- Swivel body that leads air from a 4 mm tube into a hollow bolt standing on a cylinder's flat top. It turns all the way round; another one stands 38 mm away.
- Datum: the flat top and the bolt's axis. The bolt is 6.8 mm across up to 8.2 mm, then 7.4 mm, with a collar at 11 mm.
- The bolt carries O-rings of 1 mm cord at 1.4 to 2.7 mm (groove floor 5.5 mm) and 8.7 to 10 mm (floor 6.1 mm), and a lip seal 7.4 mm across at 4.2 to 5.7 mm. Air must enter above that lip.
- The body goes over the bolt from the thread end; no seal may scrape across the air inlet.
- A brass tube-gripping cartridge, 6.4 x 4 mm, and a rubber tube seal, 5.8 mm across and 1.5 mm long, fit into the side.
- 10 bar. 3,000 a year.

A cross of two round bodies with stepped bores suits moulding. Glass-filled nylon, PA6-GF30, is stiff enough for the seals and can be formed hot afterwards. The mould parts at the socket's axis, 6.6 mm up, and a side core makes the socket.

The upright bore is 7 mm below and 7.6 mm above a step at 5.1 to 5.55 mm. The lower O-ring and the lip seal therefore pass the 2 mm inlet without touching it, and tighten only below. Both O-rings end up squeezed by about a fifth. The body is 10.7 mm high, 0.3 mm less than the room under the collar, so it turns.

The socket is 8.2 mm across and ends 13.5 mm from the axis, well short of half the distance to its twin. Its rim is hot-staked inward to 5.7 mm over the cartridge. The thinnest wall under pressure is about 0.85 mm, at the top of the upright bore, and sees 4.5 MPa at 10 bar.

CAD program (OpenSCAD, mm):

```openscad
// Banjo.

$fn = 96;

EDGE = 0.2;
LEAD = 0.3;
GROOVE_DEPTH = 0.8;
GROOVE_W = 1.3;
BANJO_D = 9.5;
BANJO_H = 10.7;
SEAM_W = 0.2;  // the mould's seam, round body and socket
SEAM_H = 0.05;
BANJO_BORE = 7;  // stepped, so that the lower seals pass the inlet without touching
BANJO_UPPER_BORE = 7.6;
BANJO_STEP_Z = 5.1;
BANJO_STEP_L = 0.45;
DRAFT_ANGLE = 0.6;
DRAFT = tan(DRAFT_ANGLE);
SOCKET_Z = 6.6;
SOCKET_D = 8.2;
SOCKET_L = 13.5;
INLET_D = 2;
TUBE_D = 4;  // push-in socket for 4 mm tube
TUBE_STOP = 5.5;
TUBE_SEAL_AT = 7.6;
CARTRIDGE_SEAT_D = 6.5;
SOCKET_LIP_D = 5.7;  // hot-staked over the cartridge
SOCKET_LIP_T = 0.6;
CARTRIDGE_AT = TUBE_SEAL_AT + GROOVE_W;
TUBE_BORE = TUBE_D + 0.1;
eps = 0.01;

// Turns z into the socket's axis.
module on_socket() {
    translate([0, 0, SOCKET_Z]) rotate([0, 90, 0]) children();
}

// Inlet, tube stop, seal seat, cartridge seat and lip, along z from the banjo's axis.
module socket_room() {
    tube = TUBE_BORE / 2;
    seat = TUBE_D / 2 + GROOVE_DEPTH;
    cartridge = CARTRIDGE_SEAT_D / 2;
    lip = SOCKET_LIP_D / 2;
    rotate_extrude()
        polygon([
            [0, 0], [INLET_D / 2, 0],
            [INLET_D / 2, TUBE_STOP], [tube, TUBE_STOP],
            [tube, TUBE_SEAL_AT], [seat, TUBE_SEAL_AT],
            [seat, CARTRIDGE_AT], [cartridge, CARTRIDGE_AT],
            [cartridge, SOCKET_L - SOCKET_LIP_T], [lip, SOCKET_L - SOCKET_LIP_T],
            [lip, SOCKET_L + eps], [0, SOCKET_L + eps]
        ]);
}

// Drafted both ways from its step.
module banjo_bore() {
    r = BANJO_BORE / 2;
    upper = BANJO_UPPER_BORE / 2;
    step = BANJO_STEP_Z + BANJO_STEP_L;
    edge = BANJO_H - LEAD;
    top = upper + (edge - step) * DRAFT;
    bottom = r + BANJO_STEP_Z * DRAFT;
    rotate_extrude()
        polygon([
            [0, -eps], [bottom, -eps], [bottom, 0],
            [r, BANJO_STEP_Z], [upper, step], [top, edge],
            [top + EDGE, BANJO_H], [top + EDGE, BANJO_H + eps], [0, BANJO_H + eps]
        ]);
}

// Drafted both ways from the socket's axis, with a rounded lower edge.
module round_body() {
    r = BANJO_D / 2;
    round_x = r - (SOCKET_Z - LEAD) * DRAFT - LEAD / cos(DRAFT_ANGLE);
    rotate_extrude()
        hull() {
            polygon([
                [0, 0], [round_x, 0], [r, SOCKET_Z],
                [r - (BANJO_H - SOCKET_Z) * DRAFT, BANJO_H], [0, BANJO_H]
            ]);
            translate([round_x, LEAD]) circle(LEAD);
        }
}

module socket_body() {
    rotate_extrude()
        hull() {
            square([SOCKET_D / 2, SOCKET_L - EDGE]);
            square([SOCKET_D / 2 - EDGE, SOCKET_L]);
            translate([SOCKET_D / 2 - EDGE, SOCKET_L - EDGE]) circle(EDGE);
        }
}

module seam() {
    width = SOCKET_D + 2 * SEAM_H;
    translate([0, 0, SOCKET_Z])
        linear_extrude(SEAM_W, center = true) {
            circle(BANJO_D / 2 + SEAM_H);
            translate([0, -width / 2]) square([SOCKET_L - LEAD, width]);
        }
}

difference() {
    union() {
        round_body();
        on_socket() socket_body();
        seam();
    }
    banjo_bore();
    on_socket() socket_room();
}
```
